Lower case and front panel of a floppy drive emulator that screws into a host's 3.5-inch bay; 20,000 a year. In mm: x from centre, y back from the front face, z up from the underside.

- Bay: front 101.6×25.4, body within that section. M3 screws enter both sides at y 24, 84, 114, z 5, and the underside at x ±47, y 34, 104.
- Main board: 1.6 thick, underside z 7.8, solder tails to z 6.2. It spans x ±31, y 3.5 to 118, but is cut away left of x −10 before y 15. It slides the last 6 mm forward, rear end raised, then drops. Its 3 mm screws, tips at z 1.8, stand at x ±25, y 20.5 and 92. Locating holes, 2.7 wide: x ±16, y 100; front slot x 10.4, y 9. Pushes on it: 60 N forward at x −8, 50 N rearward at x 24.9.
- Display board: 35×21×1.6, upright on z 2, centred x −29.5, front y 5.7; fitted without tools.
- Front openings: display 22.5×10 at x −32.3, z 16.3; socket 14.3×6.9 at x 0, 3.5 stems at x 17.2 and 24.9, all z 13.4; 3 mm lamps above the stems, z 21.
- Rear: open across x ±37.5. Cover rests at z 23.4.

The tray has to join the bay, two boards and the front panel, so I mould it in ABS as one piece, with 2 mm walls, a front panel about 3 mm thick and 1° of draft. Slides form the front panel's outside and openings, and the side holes with the pads round them.

Draft leaves the body about 100.2 mm wide at the side screws. Pads there reach 101.6 mm, with 15° ramps to ride over the bay's edge. M3 screws form their thread in 2.7 mm holes.

The main board lies on bosses and 1.2 mm ribs. Three pegs, about 2.5 mm at board height, locate it. The rear two grow out of fore-and-aft ribs, so the worst load on one, 50 N, acts at only 0.8 mm and gives 26 MPa.

The display board slides between guides to two stops, and a floor tongue snaps behind it. The tongue thins to 1 mm at its tip, which leaves room for the 0.8 mm barb to dip without passing the underside. A dimple below hides the sprue's stub.

The part in CadQuery (millimetres):

```python
"""Tray."""

import cadquery as cq
from math import radians, tan

WIDTH, HEIGHT, DEPTH = 101.6, 25.4, 124
BODY_W, BEZEL_T, BEZEL_R, EDGE_R, PLAY = 100.8, 2.8, 1.5, 0.3, 0.2
WALL, RIB, CORNER_R, ROOT_R = 2, 1.2, 1, 0.5
DRAFT, RIB_DRAFT = 1, 0.5
RIM_Z = HEIGHT - WALL
NOTCH_W, NOTCH_D = 71, 20
GATE_AT, SPRUE_D, DIMPLE_D, DIMPLE_H, DIMPLE_SLOPE = (0, DEPTH / 2), 4, 14, 1, 2
SCREW_X = 25
SCREW_YS = (20.5, 92)
SCREWS = [(x, y) for y in SCREW_YS for x in (-SCREW_X, SCREW_X)]
BOSS_D = 6.2
PILOT_D = 2.4
PILOT_FLOOR = 1.2
CROSS_RIB_H = 3.5
COUNTERSINK_D = 3.4
SIDE_YS, SIDE_Z = [24 + step for step in (0, 60, 90)], 5
BOTTOM_HOLES = [(x, 34 + step) for x in (-47, 47) for step in (0, 70)]
MOUNT_W, MOUNT_L, BOTTOM_DEEP = 6, 5.5, 6.5
M3_PILOT_D = 2.7  # an M3 x 0.5 screw forms its own thread in this hole
PAD_L, PAD_T, PAD_RAMP = 14, 1, 15
BOARD_T = 1.6
BOARD_Z = 7.8
BOARD_FRONT = 3.5
BOARD_TOP = BOARD_Z + BOARD_T
FRONT_PEG, REAR_PEGS = (10.4, 9), [(x, 100) for x in (-16, 16)]
PEG_D = 2.6
PEG_H = 7.6
PEG_TIP = 0.5
LEDGE_END = 12
BEARER_END = 109.5
USB_OPENING = (15, 8)
AXIS_H = 4  # of socket and buttons, above the board
BUTTON_X = 17.2
BUTTON_PITCH = 7.7
BUTTON_HOLE = 4.1
BUTTON_XS = (BUTTON_X, BUTTON_X + BUTTON_PITCH)
LED_Z = 21
LED_HOLE = 3.4
DISPLAY_X = -32.3
DISPLAY_Z = 16.3
DISPLAY_OUT = 0.3
WINDOW = (23.1, 10.6)
DISPLAY_T = 6
PANEL_W = 35
PANEL_SHIFT = 2.8
PANEL_X, PANEL_Y = DISPLAY_X + PANEL_SHIFT, DISPLAY_T - DISPLAY_OUT
PANEL_BACK = PANEL_Y + BOARD_T
STOP_XS, STOP_H = [PANEL_X + side * (PANEL_W / 2 - 2 * RIB) for side in (-1, 1)], 17
GUIDE_XS = [PANEL_X + side * (PANEL_W + PLAY + RIB) / 2 for side in (-1, 1)]
LATCH_X, LATCH_W, LATCH_L, LATCH_TIP, LATCH_SLIT = -36, 8, 16, 1, 1
BARB_H, BARB_L, BARB_FACE, BARB_RAMP, PRELOAD = 0.8, 3, 60, 25, 0.2
LATCH_Y = PANEL_BACK - PRELOAD  # the barb's sloping face stays sprung against the board
DOWN = cq.Vector(0, 0, -1)


def drafted_pin(diameter, length):
    """A round boss or core that hangs from z = 0 and narrows downward."""
    tip_r = diameter / 2 - length * tan(radians(RIB_DRAFT))
    return cq.Workplane(obj=cq.Solid.makeCone(diameter / 2, tip_r, length, cq.Vector(0, 0, 0), DOWN))


def pilot(diameter, length):
    """The countersunk hole in which a screw forms its thread."""
    countersink = cq.Solid.makeCone(COUNTERSINK_D / 2, 0, COUNTERSINK_D / 2, cq.Vector(0, 0, 0), DOWN)
    return drafted_pin(diameter, length).union(countersink)


def tray_hollow():
    """The room inside the tray, open at the rear for the plugs."""
    length = DEPTH - BEZEL_T - WALL
    outline = cq.Sketch().rect(BODY_W - 2 * WALL, length).vertices().fillet(CORNER_R)
    room = (
        cq.Workplane("XY", origin=(0, BEZEL_T + length / 2, RIM_Z))
        .placeSketch(outline)
        .extrude(WALL - RIM_Z, taper=DRAFT)
    )
    notch = (
        cq.Workplane("XY", origin=(0, DEPTH, RIM_Z))
        .rect(NOTCH_W + 2 * WALL + 4 * PLAY, NOTCH_D)
        .extrude(WALL - RIM_Z, taper=DRAFT)
    )
    return (
        room.union(notch)
        .faces("<Z")
        .edges()
        .filter(lambda e: e.Center().y < DEPTH - WALL)
        .fillet(ROOT_R)
    )


def side_pilots(side):
    """The pilot holes for the bay's screws in the left (-1) or right (1) wall."""
    hole = pilot(M3_PILOT_D, MOUNT_L + WALL).rotate((0, 0, 0), (0, 1, 0), side * 90)
    return [hole.translate((side * WIDTH / 2, y, SIDE_Z)) for y in SIDE_YS]


body = (
    cq.Workplane("XY", origin=(0, (DEPTH + CORNER_R) / 2, RIM_Z))
    .rect(BODY_W, DEPTH - CORNER_R)
    .extrude(-RIM_Z, taper=DRAFT)
    .faces("<Z")
    .edges()
    .fillet(CORNER_R)
)
bezel = (
    cq.Workplane("XY")
    .box(WIDTH, BEZEL_T, HEIGHT, centered=(True, False, False))
    .edges("|Y and <Z")
    .fillet(BEZEL_R)
    .faces("<Y")
    .edges()
    .fillet(EDGE_R)
)
tray = body.union(bezel).cut(tray_hollow())
floor = cq.Plane(origin=(0, 0, WALL))

# Bosses, ledges under the socket, bearers toward the headers, and the display board's guides
tray = tray.union(
    cq.Workplane(floor)
    .pushPoints(SCREWS)
    .circle(BOSS_D / 2)
    .pushPoints([(x, (WALL + LEDGE_END) / 2) for x in (0, FRONT_PEG[0], *GUIDE_XS)])
    .rect(RIB, LEDGE_END - WALL)
    .pushPoints([(x, (SCREW_YS[1] + BEARER_END) / 2) for x, _ in REAR_PEGS])
    .rect(RIB, BEARER_END - SCREW_YS[1])
    .extrude(BOARD_Z - WALL, taper=RIB_DRAFT)
)

# Cross ribs, low enough for the socket's pins to pass over
tray = tray.union(
    cq.Workplane(floor)
    .pushPoints([(0, y) for y in SCREW_YS])
    .rect(2 * SCREW_X, RIB)
    .extrude(CROSS_RIB_H, taper=RIB_DRAFT)
)
floor_face = tray.faces("|Z").sort(lambda f: f.Center().z)[1].val()
roots = [edge for wire in floor_face.innerWires() for edge in wire.Edges()]
tray = tray.newObject(roots).fillet(ROOT_R)

# Pegs locate the main board and take the push of the plugs
peg_slope = tan(radians(RIB_DRAFT))
peg = (
    cq.Workplane("XZ")
    .polyline(
        [
            (0, 0),
            (PEG_D / 2, 0),
            (PEG_D / 2 - (PEG_H - PEG_TIP) * peg_slope, PEG_H - PEG_TIP),
            (PEG_D / 2 - PEG_H * peg_slope - PEG_TIP, PEG_H),
            (0, PEG_H),
        ]
    )
    .close()
    .revolve(360, (0, 0, 0), (0, 1, 0))
)
for x, y in (FRONT_PEG, *REAR_PEGS):
    tray = tray.union(peg.translate((x, y, WALL)))

# Stops in front of the display board
tray = tray.union(
    cq.Workplane(floor)
    .pushPoints([(x, (WALL + PANEL_Y) / 2) for x in STOP_XS])
    .rect(RIB, PANEL_Y - WALL)
    .extrude(STOP_H, taper=RIB_DRAFT)
)

# Its latch thins toward the barb, so that it dips without passing the underside
tray = tray.cut(
    cq.Workplane("XY", origin=(LATCH_X, LATCH_Y - LATCH_SLIT, 0))
    .box(LATCH_W + 2 * LATCH_SLIT, LATCH_L + LATCH_SLIT, WALL, centered=(True, False, False))
)
tray = tray.union(
    cq.Workplane("YZ", origin=(LATCH_X, LATCH_Y, WALL))
    .polyline(
        [
            (0, LATCH_TIP - WALL),
            (LATCH_L, -WALL),
            (LATCH_L, 0),
            (BARB_L, 0),
            (BARB_L - BARB_H / tan(radians(BARB_RAMP)), BARB_H),
            (BARB_H / tan(radians(BARB_FACE)), BARB_H),
            (0, 0),
        ]
    )
    .close()
    .extrude(LATCH_W / 2, both=True)
)

# The floor is dimpled, so that the clipped sprue stays inside the bay's height
dimple_r = DIMPLE_D / 2
tray = tray.union(
    cq.Solid.makeCone(
        dimple_r + ROOT_R, dimple_r + ROOT_R - DIMPLE_SLOPE, DIMPLE_H, cq.Vector(*GATE_AT, WALL), cq.Vector(0, 0, 1)
    )
).cut(
    cq.Solid.makeCone(dimple_r, dimple_r - DIMPLE_SLOPE, DIMPLE_H, cq.Vector(*GATE_AT, 0), cq.Vector(0, 0, 1))
)

# The sprue's stub at the longest that is allowed, twice what cutters leave
tray = tray.union(drafted_pin(SPRUE_D, DIMPLE_H).translate((*GATE_AT, DIMPLE_H)))

# Bosses for the bay's screws
boss_x, boss_h = (BODY_W - WALL - MOUNT_L) / 2, SIDE_Z + MOUNT_W / 2 - WALL
tray = tray.union(
    cq.Workplane(floor)
    .pushPoints([(side * boss_x, y) for side in (-1, 1) for y in SIDE_YS])
    .rect(MOUNT_L, MOUNT_W)
    .extrude(boss_h, taper=DRAFT)
    .faces(">Z")
    .edges("|X")
    .fillet(WALL)
)
tray = tray.union(
    cq.Workplane(floor)
    .pushPoints(BOTTOM_HOLES)
    .circle(MOUNT_W / 2)
    .extrude(boss_h, taper=DRAFT)
)

# Pads reach the bay's walls, and their ramps ride over its edge
pad_top = PAD_L / 2 - PAD_T / tan(radians(PAD_RAMP))
pads = cq.Workplane("XY", origin=(0, 0, SIDE_Z))
for side in (-1, 1):
    outer, inner = side * WIDTH / 2, side * (WIDTH / 2 - PAD_T)
    for y in SIDE_YS:
        pads = pads.polyline(
            [(inner, y - PAD_L / 2), (outer, y - pad_top), (outer, y + pad_top), (inner, y + PAD_L / 2)]
        ).close()
tray = tray.union(pads.extrude(MOUNT_W / 2, both=True))

# Pilot holes from the sides, from below and from above
for hole in side_pilots(-1) + side_pilots(1):
    tray = tray.cut(hole)
bottom_pilot = pilot(M3_PILOT_D, BOTTOM_DEEP).rotate((0, 0, 0), (1, 0, 0), 180)
for x, y in BOTTOM_HOLES:
    tray = tray.cut(bottom_pilot.translate((x, y, 0)))
board_pilot = pilot(PILOT_D, BOARD_Z - PILOT_FLOOR)
for x, y in SCREWS:
    tray = tray.cut(board_pilot.translate((x, y, BOARD_Z)))

# Openings in the bezel
tray = tray.cut(
    cq.Workplane("XZ")
    .pushPoints([(DISPLAY_X, DISPLAY_Z)])
    .rect(*WINDOW)
    .pushPoints([(x, BOARD_TOP + AXIS_H) for x in BUTTON_XS])
    .circle(BUTTON_HOLE / 2)
    .pushPoints([(x, LED_Z) for x in BUTTON_XS])
    .circle(LED_HOLE / 2)
    .extrude(-BOARD_FRONT, taper=RIB_DRAFT)
)
tray = tray.cut(
    cq.Workplane("XZ", origin=(0, 0, BOARD_TOP + AXIS_H))
    .placeSketch(cq.Sketch().rect(*USB_OPENING).vertices().fillet(CORNER_R))
    .extrude(-BOARD_FRONT, taper=RIB_DRAFT)
)

result = tray
```
